The nose of a quadcopter's deck carries the camera cage and should bend less when it is pressed down. Design a piece for its underside that adds at least 40 per cent to the deck's bending stiffness where the two overlap.

The deck is 2.5 mm carbon laminate. Take the frame's centre as datum, x across, y to the tail, mm. One M3 thread in the deck, at (0, −28), is available from below. Behind the piece the edges of the two front arms form a fork: they meet at (0, −11.3) and pass through (±20, −25.9). The arms are 5 mm deep. Screw heads 5.7 mm across sit under the deck at (±14, −37.5).

A landing on the cage puts about 4 N m into the nose at the screw. 500 are needed each year, for wet and gritty ground.

Stiffness grows with the cube of thickness, so a loose leaf of the same laminate 2 mm thick adds 2³ / 2.5³ = 51 per cent where it overlaps the deck. At 1.5 mm it would add only 22 per cent.

With one screw, something else must stop it turning. The piece is a diamond whose rear flanks follow the arms' edges with 0.3 mm of play, so the fork holds it square. Its front flanks run to a rounded tip at about y −37 and pass clear of the cage's screw heads.

Even if it took the whole 4 N m, the section beside the screw hole would see about 200 MPa, a third of the sheet's strength. It helps only when the nose is pressed down; when the nose is lifted, its ends come away from the deck.

It is routed from sheet with one 3.2 mm hole, which has a lead-in on the underside.

The model, in CadQuery:

```python
"""Stiffener. A diamond that doubles the nose between the front arms."""

import math
import cadquery as cq

STIFFENER_T = 2
M3_HOLE = 3.2
HOLE_MOUTH = 3.8
ARM_ANGLE = 38
STIFFENER_SCREW = (0, -28)  # it ends in a press nut on the deck
ARM_HALF_W, ARM_TAPER = 9.15, 1.9  # half its width at the frame's middle; degrees a side
STIFFENER_TIP, STIFFENER_FLANK, STIFFENER_SIDE_R = (0, -38.4, 6), 32, 0.5
STIFFENER_HEEL_R, STIFFENER_PLAY = 6, 0.3  # its heel lies in the fork of the front arms, which keeps it from turning

tip_x, tip_y, tip_r = STIFFENER_TIP
arm = math.radians(ARM_ANGLE)
fork = math.tan(math.radians(ARM_ANGLE - ARM_TAPER))  # slope of the arm's edge
flank = math.tan(math.radians(STIFFENER_FLANK))
heel_y = -(ARM_HALF_W + STIFFENER_PLAY) * (math.cos(arm) + math.sin(arm) * fork)
side_x = (heel_y - tip_y) / (fork + flank)
side_y = tip_y + side_x * flank

stiffener = (
    cq.Workplane("XY")
    .polyline([(tip_x, tip_y), (side_x, side_y), (0, heel_y), (-side_x, side_y)])
    .close()
    .extrude(STIFFENER_T)
    .edges("|Z and <Y").fillet(tip_r)
    .edges("|Z and >Y").fillet(STIFFENER_HEEL_R)
    .edges("|Z and (<X or >X)").fillet(STIFFENER_SIDE_R)
    .faces("<Z").workplane(origin=(*STIFFENER_SCREW, 0))
    .cskHole(M3_HOLE, HOLE_MOUTH, 90)
)

result = stiffener
```
